A prosthetic hand has two identical rigid fingers that swing together and close on a thumb. Design the finger's core; a soft sleeve is stretched over it. The origin is the pivot, X forward, Y to the back of the hand.

- Pivot hub: a 7.96 mm steel tube at the origin, bonded in.
- Cross bolt: 3.97 mm at (10.5, -12.7). It ties both fingers together and drives the thumb, with 240 N in a full pinch and 415 N in overload.
- Tip: meets the thumb near (60, -59).
- Load: one finger may have to take the whole pinch of 65 N at its tip, and 115 N when the hand is forced open, square to the line from the pivot.
- Palm side: leave room for a held object between pivot and tip.
- Glove: 10 mm of room at the tip both ways, with 1.5 mm of sleeve all round.
- Low mass; 1,200 a year.

Everything the finger does lies in one plane, so a flat plate with a curved outline will do. I cut it by laser from 4 mm 6061-T6 and ream the two holes. With the sleeve the tip is about 7 mm thick, inside the glove's room.

The outline bows towards the back of the hand and leaves the space in front of the palm edge free. It tapers with the bending moment, from about 15 mm at the middle to 6.2 mm at the tip. At the neck, 9.4 mm wide, the pinch acts with a lever of 18 mm: 65 x 18 / (4 x 9.4² / 6) = 20 MPa, or 35 MPa when the hand is forced open. The section through the bolt hole works harder. Counting only the 12 mm between the hole and the back edge, with a lever of 71 mm, it sees 65 x 71 / (4 x 12² / 6) = 48 MPa, or 85 MPa when the hand is forced open. That is about a third of the 240 MPa at which 6061-T6 yields.

The bolt lies near the palm edge, so the plate gets a lobe of 4 mm radius round it, which leaves 2 mm of wall. Fillets of 2 mm lead into the lobe. The pivot hole is 8 mm, a sliding fit for the bonded tube.

The part in build123d (millimetres):

```python
"""Finger."""

from math import acos, atan2, cos, degrees, dist, radians, sin
from build123d import *

def polar(radius, angle, centre=(0, 0)):
    return centre[0] + radius * cos(radians(angle)), centre[1] + radius * sin(radians(angle))


def bearing_of(start, end):
    return degrees(atan2(end[1] - start[1], end[0] - start[0]))


CRANK = (10.5, -12.7)
DIGIT_T = 4
PIN_D = 4
FINGER_OUTLINE = [(-1.5, -1.5, 7), (14, -10.6, 5.5), (34, -28.7, -5), (47.8, -45.7, -5), (60.4, -58.8, 3.1), (55, -39.6, 5), (39.2, -14.2, 5), (0.5, -0.3, 6)]
CRANK_R, LOBE_FILLET = 4, 2  # a lobe on the finger's palm edge carries the cross bolt
HUB_TUBE_D = 8
MAX_Z = (Align.CENTER, Align.CENTER, Align.MAX)


def outline(circles, grow=0):
    """The face inside a counter-clockwise ring of circles that are joined by their tangents."""
    circles = [(x, y, r + grow) for x, y, r in circles]
    pairs = list(zip(circles, circles[1:] + circles[:1]))
    normals = [bearing_of(a, b) - degrees(acos((a[2] - b[2]) / dist(a[:2], b[:2]))) for a, b in pairs]
    edges = []
    for k, (a, b) in enumerate(pairs):
        before, after = normals[k - 1], normals[k]
        turn = (after - before) % 360 - (360 if a[2] < 0 else 0)
        edges.append(Edge.make_three_point_arc(*(polar(a[2], before + turn * part, a) for part in (0, 0.5, 1))))
        edges.append(Edge.make_line(polar(a[2], after, a), polar(b[2], after, b)))
    return Face(Wire(edges))


def drill(plane, places, diameter, depth, countersink=0, mode=Mode.SUBTRACT):
    """Holes that go down from a plane, with a 90 degree countersink of the given diameter."""
    for place in places:
        with Locations(plane * Pos(*place)):
            Cylinder(diameter / 2, depth, align=MAX_Z, mode=mode)
            if countersink:
                Cone(diameter / 2, countersink / 2, (countersink - diameter) / 2, align=MAX_Z, mode=mode)


def lift(z):
    return Plane.XY.offset(z)


def finger_section():
    with BuildSketch() as section:
        add(outline(FINGER_OUTLINE))
        with Locations(CRANK):
            Circle(CRANK_R)
        corners = [v for v in section.vertices() if abs(dist((v.X, v.Y), CRANK) - CRANK_R) < 0.01]
        fillet(corners, LOBE_FILLET)
    return section.face()


section = finger_section()
with BuildPart() as finger:
    extrude(section, DIGIT_T, dir=(0, 0, 1))
    drill(lift(DIGIT_T), [(0, 0)], HUB_TUBE_D, DIGIT_T)
    drill(lift(DIGIT_T), [CRANK], PIN_D, DIGIT_T)

result = finger.part
```
